This cover closes the front half of a low lifting robot. Heights are from the floor, plan sizes from the robot's centre.

- It starts at 90 mm, above the safety edges, and stays within 321 mm to each side and 466 ahead, so that the edges touch first.
- A trim band 3 mm thick is glued round the outside of its foot and must stay within the same 321 and 466.
- Four posts carry it at a height of 183 mm: 280 to each side and 246 ahead, 148 to each side and 410 ahead.
- At the middle it meets the rear cover, whose deck is at 233.
- The lift's round skirt, 524 mm across, moves up and down through it. Raised, the skirt's lower edge is at 228, and no hand should get under it.
- The load platform sweeps over everything at 238.
- A laser scanner 403 mm ahead looks out at 130 mm high, over 160 degrees, with nothing in its beam.
- A baffle is glued in behind the scanner's slot. It ties the slot's edges together and keeps fingers out of the body.
- It also takes two corner lights, a 22 mm stop button and four 16 mm fittings.

1,000 a year.

A shell this large, at 1,000 a year, suits vacuum forming in ABS: the tool has one side and costs far less than an injection mould. Forming asks for draft and round edges, so the sides lean 3 degrees and the outer edges have a 9 mm radius. The wall is 3 mm.

The deck lies on the posts at 186 mm and ramps up to 233 to meet the rear cover, 5 mm under the platform. A round hump follows the lift's skirt forward at that same height. It overlaps the raised skirt by 5 mm; at deck height a gap of 42 mm would open.

The opening is 532 mm across, 4 mm clear of the skirt all round.

After forming, the openings are routed and drilled and the cover is painted. The scanner's slot is 18.5 mm high, centred on the beam, and runs far enough round the nose for 160 degrees. Two slots take the lights, and small holes form a grille. The post holes are 6.5 mm for M5 screws, which allows for the spread of formed parts.

The holes for the four 16 mm fittings are 16.2 mm, the usual panel hole. At 16.0 mm their M16 threads would have no play, and paint takes away more: a coat of 0.05 mm narrows a hole by 0.1, which leaves 0.1 here.

The model, in FreeCAD:

```python
"""Front cover. The robot's front is toward -y and its left toward +x.
A station is measured along the outline from the middle of the nose, an inset inward from the outline."""

import FreeCAD as App
import Part
from FreeCAD import Vector
from math import asin, atan2, cos, degrees, pi, radians, sin, tan

HALF_WIDTH, NOSE, END_R, CORNER_R = 321, 466, 600, 130
END_ANGLE = asin((HALF_WIDTH - CORNER_R) / (END_R - CORNER_R))
CORNER_X, CORNER_Y = HALF_WIDTH - CORNER_R, NOSE - END_R + (END_R - CORNER_R) * cos(END_ANGLE)
CORNER_START = END_R * END_ANGLE
CORNER_END = CORNER_START + CORNER_R * (pi / 2 - END_ANGLE)
WAIST = CORNER_END + CORNER_Y
SIDES = (1, -1)  # left, right
SKIN, SKIN_DRAFT, EDGE_R, SEAM = 3, 3, 9, 1
HEM_Z, FRONT_DECK_Z, REAR_DECK_Z = 90, 186, 233
RAMP_Y, RAMP_R = (-125, -50), 40
HUMP_R, HUMP_DRAFT, HUMP_FOOT_R, WELL_R = 300, 5, 5, 266
SLOT_CUTTER_R, SLOT_OVERCUT, SLOT_PLAY, COVER_HOLE = 12.5, 1.5, 0.5, 6.5
LIGHT_Z = 165
LIGHT_H = 10
LIGHT_SPAN = (180, WAIST - 278)
SCAN_Z, SCAN_H, SCAN_SPAN = 121, 18.5, (-190, 190)  # the laser's slot is open: nothing stands in its beam
STOP_HOLE, FITTING_HOLE = 22.3, 16.2  # for M22 and M16 threads, with room for paint
FRONT_STOP_AT, SOUNDER_AT, SONAR_AT, BUTTONS_AT = (-240, 141), (-79, 163), (0, 153), ((79, 162), (120, 162))  # station, height
GRILLE_AT, GRILLE_RINGS, GRILLE_HOLE = (-54, 163), ((9, 6), (18, 12)), 2.5  # each ring's diameter and count
PORT_SPAN, PORT_Z, PORT_H = (-337, -327), 137, 4
BACK_Y = 100  # the body is drawn to here, past the seam, then trimmed

X, Y, Z = Vector(1, 0, 0), Vector(0, 1, 0), Vector(0, 0, 1)


def polar(r, angle, centre=(0, 0)):
    return centre[0] + r * cos(radians(angle)), centre[1] + r * sin(radians(angle))


def bolt_circle(d, count, start=0, centre=(0, 0)):
    return [polar(d / 2, start + 360 * k / count, centre) for k in range(count)]


def both(*points):
    """Each point on the left and on the right."""
    return [(side * x, y) for x, y in points for side in SIDES]


def face_of(edges):
    return Part.Face(Part.Wire(Part.sortEdges(edges)[0]))


def outline(points, across):
    """An upright polygon, as (distance across, z); a third number rounds that corner."""
    corners = [across * p[0] + Z * p[1] for p in points]
    edges, ends = [], []
    for k, p in enumerate(points):
        corner = corners[k]
        if len(p) > 2:
            r = p[2]
            back = (corners[k - 1] - corner).normalize()
            ahead = (corners[(k + 1) % len(points)] - corner).normalize()
            half = back.getAngle(ahead) / 2
            start, end = corner + back * (r / tan(half)), corner + ahead * (r / tan(half))
            middle = corner + (back + ahead).normalize() * (r / sin(half) - r)
            edges.append(Part.Arc(start, middle, end).toShape())
            ends.append((start, end))
        else:
            ends.append((corner, corner))
    for k in range(len(points)):
        edges.append(Part.makeLine(ends[k - 1][1], ends[k][0]))
    return face_of(edges)


def rim_angle(station):
    """How far the outline has turned at a station, in radians."""
    s = abs(station)
    angle = s / END_R if s < CORNER_START else min(END_ANGLE + (s - CORNER_START) / CORNER_R, pi / 2)
    return angle if station >= 0 else -angle


def rim(station, inset, z=0):
    """The point of the front half's outline at a station."""
    s, angle = abs(station), degrees(abs(rim_angle(station))) - 90
    if s < CORNER_START:
        x, y = polar(END_R - inset, angle, (0, END_R - NOSE))
    else:
        x, y = polar(CORNER_R - inset, angle, (CORNER_X, max(s - CORNER_END, 0) - CORNER_Y))
    return Vector(x if station >= 0 else -x, y, z)


def rim_spans(start, end):
    """The single arcs and straights between two stations."""
    marks = [start, *[s for s in (-CORNER_END, -CORNER_START, CORNER_START, CORNER_END) if start < s < end], end]
    return list(zip(marks, marks[1:]))


def rim_line(start, end, inset, z=0):
    edges = []
    for a, b in rim_spans(start, end):
        if abs(a + b) / 2 > CORNER_END:
            edges.append(Part.makeLine(rim(a, inset, z), rim(b, inset, z)))
        else:
            edges.append(Part.Arc(rim(a, inset, z), rim((a + b) / 2, inset, z), rim(b, inset, z)).toShape())
    return edges


def skin_inset(z):
    """Where the covers' outer face lies at a height."""
    return SKIN + (z - HEM_Z) * tan(radians(SKIN_DRAFT))


def slot_path(span, top):
    """Stations and inset of the centres of a cover slot's end radii."""
    return (span[0] + 4, span[1] - 4), skin_inset(top) + SKIN + SLOT_OVERCUT - SLOT_CUTTER_R


def cover_slot(span, z, height):
    """The cutter of a slot that follows the outline and has round ends."""
    stations, inset = slot_path(span, z + height)
    outer, inner = inset - SLOT_CUTTER_R, inset + SLOT_CUTTER_R
    edges = rim_line(*stations, outer, z) + rim_line(*stations, inner, z)
    for station, way in zip(stations, (-1, 1)):
        angle = rim_angle(station)
        tip = rim(station, inset, z) + Vector(cos(angle), sin(angle), 0) * (way * SLOT_CUTTER_R)
        edges.append(Part.Arc(rim(station, outer, z), tip, rim(station, inner, z)).toShape())
    return face_of(edges).extrude(Z * height)


def panel_hole(station, z, d):
    """The cutter of a hole square to a cover's outer face."""
    angle, lean = rim_angle(station), radians(SKIN_DRAFT)
    normal = Vector(sin(angle) * cos(lean), -cos(angle) * cos(lean), sin(lean))
    return Part.makeCylinder(d / 2, 2 * SKIN + 1, rim(station, skin_inset(z), z) - normal * (2 * SKIN), normal)


def mirrored(span):
    return -span[1], -span[0]


FRONT_POSTS = both((280, -246), (148, -410))


def hull(depth, bottom=HEM_Z, top=REAR_DECK_Z + 10):
    """The drafted sides, at a depth under the covers' outer face."""
    start, end = -WAIST - BACK_Y, WAIST + BACK_Y
    levels = [(skin_inset(z) + depth, z) for z in (bottom, top)]
    faces = []
    for a, b in rim_spans(start, end):
        side = Part.makeLine(*[rim(a, inset, z) for inset, z in levels])
        middle = (a + b) / 2
        if abs(middle) > CORNER_END:
            faces.append(side.extrude(rim(b, levels[0][0]) - rim(a, levels[0][0])))
        else:
            if abs(middle) < CORNER_START:
                centre = Vector(0, END_R - NOSE, 0)
            else:
                centre = Vector(CORNER_X if middle > 0 else -CORNER_X, -CORNER_Y, 0)
            faces.append(side.revolve(centre, Z, degrees(rim_angle(b) - rim_angle(a))))
    for inset, z in levels:
        faces.append(face_of(rim_line(start, end, inset, z) + [Part.makeLine(rim(end, inset, z), rim(start, inset, z))]))
    (inset0, z0), (inset1, z1) = levels
    back = [rim(start, inset0, z0), rim(end, inset0, z0), rim(end, inset1, z1), rim(start, inset1, z1)]
    faces.append(Part.Face(Part.makePolygon(back + back[:1])))
    shell = Part.makeShell(faces)
    shell.sewShape()
    return Part.makeSolid(shell)


def body(depth, bottom=HEM_Z):
    """The body at a depth under its outer face: low front deck, ramps, round hump and high rear deck."""
    low, high = FRONT_DECK_Z - depth, REAR_DECK_Z - depth
    shift = depth * tan(atan2(high - low, RAMP_Y[1] - RAMP_Y[0]) / 2)
    foot = HUMP_R - depth
    sky = outline([(-500, low), (RAMP_Y[0] + shift, low, RAMP_R + depth), (RAMP_Y[1] + shift, high, RAMP_R - depth),
                   (500, high), (500, 300), (-500, 300)], Y)
    sky.translate(Vector(-400, 0, 0))
    solid = hull(depth, bottom).cut(sky.extrude(Vector(800, 0, 0)))
    edges = [e for e in solid.Edges if e.BoundBox.ZMin > low - 1
             and (abs(e.CenterOfMass.x) > 1 or not isinstance(e.Curve, Part.Line))]
    solid = solid.makeFillet(EDGE_R - depth, edges)
    crown = foot - (high - low) * tan(radians(HUMP_DRAFT))
    hump = outline([(0, low - 12), (foot, low - 12), (foot + HUMP_FOOT_R + depth, low), (foot, low, HUMP_FOOT_R + depth),
                    (crown, high, EDGE_R - depth), (0, high)], X).revolve(Vector(0, 0, 0), Z, 360)
    return solid.fuse(hump).removeSplitter()


def cover_shell():
    """The front half of the body as a shell, open round the lift."""
    front = Part.makeBox(2 * NOSE, NOSE, 300, Vector(-NOSE, -NOSE - SEAM / 2, 0))
    well = Part.makeCylinder(WELL_R, REAR_DECK_Z + 1 - FRONT_DECK_Z, Vector(0, 0, FRONT_DECK_Z))
    return body(0).common(front).cut(body(SKIN, HEM_Z - 1)).cut(well)


FRONT_SLOTS = ([(span, LIGHT_Z, LIGHT_H + SLOT_PLAY) for span in (LIGHT_SPAN, mirrored(LIGHT_SPAN))]
               + [(SCAN_SPAN, SCAN_Z, SCAN_H), (PORT_SPAN, PORT_Z, PORT_H)])
GRILLE = [GRILLE_AT] + [at for d, count in GRILLE_RINGS for at in bolt_circle(d, count, 0, GRILLE_AT)]
FRONT_PANEL_HOLES = [(FRONT_STOP_AT, STOP_HOLE)] + [(at, FITTING_HOLE) for at in (SOUNDER_AT, SONAR_AT, *BUTTONS_AT)] + [(at, GRILLE_HOLE) for at in GRILLE]

cutters = [cover_slot(*slot) for slot in FRONT_SLOTS]
cutters += [panel_hole(*at, d) for at, d in FRONT_PANEL_HOLES]
cutters += [Part.makeCylinder(COVER_HOLE / 2, SKIN + 2, Vector(x, y, FRONT_DECK_Z - SKIN - 1)) for x, y in FRONT_POSTS]

result = cover_shell().cut(cutters).removeSplitter()
Part.show(result)
```
